Two ring magnets turn with a motor's shaft. Between them and the shaft sits the core, which carries their flux and their torque.

- The shaft is ground to 5 mm.
- Each magnet ring is 20 mm outside, 15 mm inside and 13.8 mm long, with four poles. The field in the air gap is 0.51 T.
- A brass washer lies against each end. The washers' facing sides are 28 mm apart, and they must not squeeze the brittle magnets.
- Peak torque is 0.196 N·m, in both directions, at up to 3,300 rpm. Unloaded, the motor reaches 6,000 rpm.
- The magnets are glued on.
- Fitting the core must not overload the slender shaft.
- Output is 50,000 motors a year.

Flux sets the material. Half a pole sends 0.51 T × 7.9 mm through a wall of 4.7 mm, about 0.85 T, which solid sintered steel carries easily. At 50,000 a year, pressing and sintering gives the round shape almost finished.

The core is 28 mm long against 27.6 mm of magnets, so the washers bear on the core. Its outside is 14.88 mm, which leaves 0.06 mm a side for glue.

The bore is 4.99 mm, a 0.01 mm press fit, but only over the middle 11.7 mm. Both ends are relieved to 5.5 mm for 8 mm. Pressing then takes about 130 MPa × 184 mm² × 0.12 = 2.9 kN; a grip over the full length would take 7 kN. The land still holds 2.9 kN × 2.5 mm = 7 N·m. Cones lead the shaft into it.

The end chamfers finish in small flats, so the press punches have no feather edge.

The part in CadQuery (millimetres):

```python
"""Rotor core."""

from math import radians, tan
import cadquery as cq

LEAD_IN = 0.3
SHEETS = 56  # in the stator; the core is solid, and as long as their stack
SHEET_T = 0.5
STACK_L = SHEETS * SHEET_T
SHAFT_D = 5  # ground to k5, for a tight fit in its ball bearings
CORE_D = 15
CORE_RELIEF_D = 5.5  # from both ends: the core grips with its middle only, which takes 3 kN to press and holds 7 N m
CORE_RELIEF_L = 8
DRILL_POINT = 118  # leads the shaft into the land
GLUE_GAP = 0.12
SHAFT_PRESS = 0.01  # interference on the diameter: a hoop stress of 170 MPa in the core


def core_end():
    """Half section of one face of the core; its chamfers end in lands, so that the punches have no feather edge."""
    inner, outer, land = CORE_RELIEF_D / 2, (CORE_D - GLUE_GAP) / 2, 0.25
    return [(inner, LEAD_IN), (inner + land, LEAD_IN), (inner + land + LEAD_IN, 0), (outer - land - LEAD_IN, 0), (outer - land, LEAD_IN), (outer, LEAD_IN)]


bore, relief = (SHAFT_D - SHAFT_PRESS) / 2, CORE_RELIEF_D / 2
end = [(bore, CORE_RELIEF_L + (relief - bore) / tan(radians(DRILL_POINT / 2))), (relief, CORE_RELIEF_L)] + core_end()
core = (
    cq.Workplane("XZ")
    .polyline(end + [(r, STACK_L - z) for r, z in reversed(end)])
    .close()
    .revolve(360, (0, 0), (0, 1))
)

result = core
```
